At each large turning seam of a robot arm, a loose plastic ring covers the gap between two links. This part closes the rest and keeps the ring in place.

- The fixed link has a nose 111 mm in diameter, which ends at a shoulder 116 across.
- The next link's rim stands 10 mm from that shoulder and turns at up to 223°/s.
- The acetal ring is 5.5 wide and 116 outside, and slides on the nose. It must be kept against the turning rim with 10 to 30 N.
- What remains is 4.5 mm, between shoulder and ring.
- IP54, with some oil and grease.
- A fitter must be able to push it aside by hand, because the seam is also the way to the screws.
- Yearly need: 3,000.

The force decides the shape. A solid band squeezed by 0.35 mm would push with about 430 N: 5 MPa × 1,100 mm² × 0.35 / 4.5. That is far too much drag.

So only about half the width is solid, 2.35 mm against the shoulder. From it a lip 0.9 thick leans inward towards the ring. Free, it reaches 0.35 beyond the room, and bends back when the ring is in place. I estimate about 20 N, still to be tested. Because the lip bends instead of being crushed, an error of 0.1 mm changes the force by about 6 N, where the solid band's would change by 120. To stay within 10 to 30 N, the errors of seam, ring and band together may reach about 0.17 mm either way, no more.

The band is moulded with a bore of 110.2, so its own stretch holds it on the 111 mm nose, and a fitter can roll it aside. Stretched onto the nose, it measures about 117.2 outside instead of the moulded 116.4, and stands 0.6 proud of the 116 mm shoulder. NBR stands the oil. Compression moulding gives the undercut behind the lip, since rubber can be stretched off its core.

CAD program (CadQuery, mm):

```python
"""Large seal band."""

import cadquery as cq

LEAD = 0.4  # lead-in chamfer
R = 58
PILOT = 55.5
BAND = 4.5
BAND_GRIP = 0.4
LIP, LIP_LENGTH, LIP_LEAN, LIP_PRELOAD = 0.9, 2.5, 1.4, 0.35  # of the band in a turning seam


def band_profile(pilot, r):
    """About the middle of its room, with the lip free. Bent back, the lip holds the sliding ring on the next link's rim with about 20 N, 15 in the wrist."""
    inner, outer, tip = pilot - BAND_GRIP, r + 0.2, -BAND / 2 - LIP_PRELOAD
    root = tip + LIP_LENGTH
    return [
        (inner, root),
        (outer - LIP, root),
        (outer - LIP, root - LIP / 2),
        (outer - LIP_LEAN - 0.7, tip + 0.6),
        (outer - LIP_LEAN, tip),
        (outer, root - LIP),
        (outer, BAND / 2 - LEAD),
        (outer - LEAD, BAND / 2),
        (inner, BAND / 2),
    ]


result = (
    cq.Workplane("XZ")
    .polyline(band_profile(PILOT, R))
    .close()
    .revolve(360, (0, 0, 0), (0, 1, 0))
)
```
